Please design the barrel of a small air cylinder. A piston with a 25 mm polyurethane lip seal runs in it, and a cap closes each end. Take the axis and one end face as datum; the other face is at 66 mm.

Each cap enters the bore with a spigot 24.92 mm across and 1.5 mm long. Its O-ring, 1 mm cord on a 26 mm mean diameter, seals on your end face. Each cap is held by four M2.5 screws at x ±6, y ±15.75 mm, reaching 7.5 mm into you. Mounting screws run at x ±13, y ±13 mm: M4 along the whole length, or M5 from either end.

On both x sides a reed switch, 6.3 mm wide and 3.2 mm high with inner edges rounded to 1 mm, must clamp anywhere along the length without standing proud. It reads a magnet on the piston.

Proof pressure is 15 bar, and each screw is preloaded to 800 N. The outline may be up to 42 mm square. We need 3,000 a year.

The switch seats, the outline and the bore all run the full length, so this is one aluminium profile, 6063-T6, sawn and faced to 66 mm. Aluminium also lets the magnet's field through. The bore is machined and honed for the lip, then anodised against wear.

I make the outline 37.5 mm square. The T-slots are 4.3 mm deep, 6.5 mm wide inside and 5.3 mm at the mouth, behind lips 1 mm thick that hold the switch in. That leaves 1.95 mm to the bore; at 15 bar the hoop stress is 1.5 × 12.5 / 1.95, about 10 MPa.

The mounting passages are 5.5 mm, clear of an M5 thread. The cap screws get threads 9 mm deep in 11 mm drillings, so that a screw reaching 7.5 mm never bottoms. Engagement is three diameters.

Both ends of the bore have a 30° lead-in, 0.5 mm long, so that the seal isn't cut on entry. It opens the bore to only 25.6 mm and leaves the O-ring its flat face.

The part in CadQuery (millimetres):

```python
"""Barrel."""

import math
import cadquery as cq

BORE = 25
BODY = 37.5  # square
LENGTH = 89  # of the whole cylinder with both caps, ISO 21287: 39 + 50 stroke
CORNER_R = 5
EDGE = 0.3  # broken edges round the end faces
POINT = 140  # drills' point angle
MOUNT_SQUARE = 26
PASSAGE_D = 5.5  # through the barrel's corners
SLOT_DEPTH = 4.3
SLOT_MOUTH = 5.3
SLOT_WIDTH, SLOT_LIP = 6.5, 1  # behind the mouth
SLOT_R = 0.4  # at the slots' mouths and floors
CAP = 11.5
SCREW_D = 2.5
SCREW_CORE = 2.05
SCREW_TAPPED = 9
SCREW_DRILLED = 11
SCREW_SPAN_X, SCREW_SPAN_Y = 12, 31.5
BARREL = LENGTH - 2 * CAP
LEAD_IN, LEAD_ANGLE = 0.5, 30  # for the piston seal, which goes in heel first
LEAD_SLOPE = math.tan(math.radians(LEAD_ANGLE))
MOUNTS = [(x * MOUNT_SQUARE / 2, y * MOUNT_SQUARE / 2) for x, y in ((1, 1), (-1, 1), (-1, -1), (1, -1))]
SCREWS = [(x * SCREW_SPAN_X / 2, y * SCREW_SPAN_Y / 2) for x, y in ((1, 1), (-1, 1), (-1, -1), (1, -1))]


def point_length(d):
    return d / 2 / math.tan(math.radians(POINT / 2))


def blind_hole(core, drilled, thread, tapped):
    """A drilled hole down from z = 0, with its thread."""
    return (
        cq.Workplane("XZ")
        .polyline([
            (0, 0),
            (thread / 2, 0),
            (thread / 2, -tapped),
            (core / 2, -tapped),
            (core / 2, -drilled),
            (0, -drilled - point_length(core)),
        ])
        .close()
        .revolve(360, (0, 0), (0, 1))
    )


def rounded_block():
    return cq.Workplane("XY").rect(BODY, BODY).extrude(BARREL).edges("|Z").fillet(CORNER_R)


def is_slot_corner(edge):
    """At the slots' mouths and floors."""
    x, y = abs(edge.Center().x), abs(edge.Center().y)
    return y < SLOT_WIDTH / 2 - 0.01 or (y < SLOT_WIDTH and x < BODY / 2 - 2 * SLOT_LIP)


def slotted_block():
    return (
        rounded_block()
        .cut(
            cq.Workplane("XY")
            .rarray(BODY - SLOT_DEPTH - SLOT_LIP, 1, 2, 1)
            .rect(SLOT_DEPTH - SLOT_LIP, SLOT_WIDTH)
            .extrude(BARREL)
        )
        .cut(
            cq.Workplane("XY")
            .rarray(BODY - SLOT_DEPTH, 1, 2, 1)
            .rect(SLOT_DEPTH, SLOT_MOUTH)
            .extrude(BARREL)
        )
        .edges("|Z")
        .filter(is_slot_corner)
        .fillet(SLOT_R)
    )


bore = (
    cq.Workplane("XZ")
    .polyline([
        (0, 0),
        (BORE / 2 + LEAD_IN * LEAD_SLOPE, 0),
        (BORE / 2, LEAD_IN),
        (BORE / 2, BARREL - LEAD_IN),
        (BORE / 2 + LEAD_IN * LEAD_SLOPE, BARREL),
        (0, BARREL),
    ])
    .close()
    .revolve(360, (0, 0), (0, 1))
)
passages = cq.Workplane("XY").pushPoints(MOUNTS).circle(PASSAGE_D / 2).extrude(BARREL)

barrel = (
    rounded_block()
    .faces("|Z")
    .edges()
    .chamfer(EDGE)
    .intersect(slotted_block())  # the sensor slots
    .cut(bore)
    .cut(passages)
)

screw_hole = blind_hole(SCREW_CORE, SCREW_DRILLED, SCREW_D, SCREW_TAPPED)
for x, y in SCREWS:
    barrel = barrel.cut(screw_hole.translate((x, y, BARREL)))
    barrel = barrel.cut(screw_hole.mirror("XY").translate((x, y, 0)))

result = barrel
```
